- Closes the underside of a robot's hollow iron base, where cable coils lie, against dust and hose water.
- Measured from the machined seat that it is pulled up against: the opening is 410 in diameter, and the seat is 468 and recessed.
- Twelve M6 threads, 13 deep, lie evenly on a 440 circle.
- A rubber gasket, 464 outside and 416 inside, lies between. It is 1.5 thick and 1.2 once squeezed.
- The floor plate is 14 mm below the seat. Gasket, part and screw heads must all fit in that gap.
- It carries no load but the gasket's pressure.
- It comes off only when the robot is lifted from its plate.
- Yearly need: 300.

Height decides the thickness. Of the 14 mm under the seat, the squeezed gasket takes 1.2 and an M6 cap head 6. A 4 mm plate leaves 2.8 clear of the floor plate, while 6 mm would leave only 0.8.

Thinner sheet would bow more between the screws, which stand 115 mm apart round the circle, and the gasket needs even pressure there.

The disc is 464 across, flush with the gasket's edge and 2 mm clear of the recess all round. Twelve plain 6.6 holes take the screws.

There is no bend, thread or countersink, so the laser makes the whole part from S235 sheet in one cut. Paint protects it from the damp under the robot.

The model, in FreeCAD:

```python
"""Base cover. z = 0 is its face on the gasket, 1.2 below the base's seat; z points down, to the floor plate."""

import math

import FreeCAD as App
import Part
from FreeCAD import Vector

CLEAR = {3: 3.4, 4: 4.5, 5: 5.5, 6: 6.6, 8: 9, 10: 11, 12: 13.5, 14: 15.5, 16: 17.5, 24: 26}  # ISO 273 medium
BASE_COVER_D = 464
BASE_COVER_THICK = 4
BASE_COVER_BOLTS = (440, 12, 6)  # circle, count, m


def polar(r, angle):
    return Vector(r * math.cos(math.radians(angle)), r * math.sin(math.radians(angle)), 0)


def around(circle, count, first=0.5):
    """The places of a bolt ring; the first lies half a pitch off the x axis."""
    return [polar(circle / 2, (k + first) * 360 / count) for k in range(count)]


d = BASE_COVER_D
thick = BASE_COVER_THICK
circle, count, m = BASE_COVER_BOLTS

plate = Part.makeCylinder(d / 2, thick)
holes = [Part.makeCylinder(CLEAR[m] / 2, thick, place) for place in around(circle, count)]

result = plate.cut(holes)
Part.show(result)
```
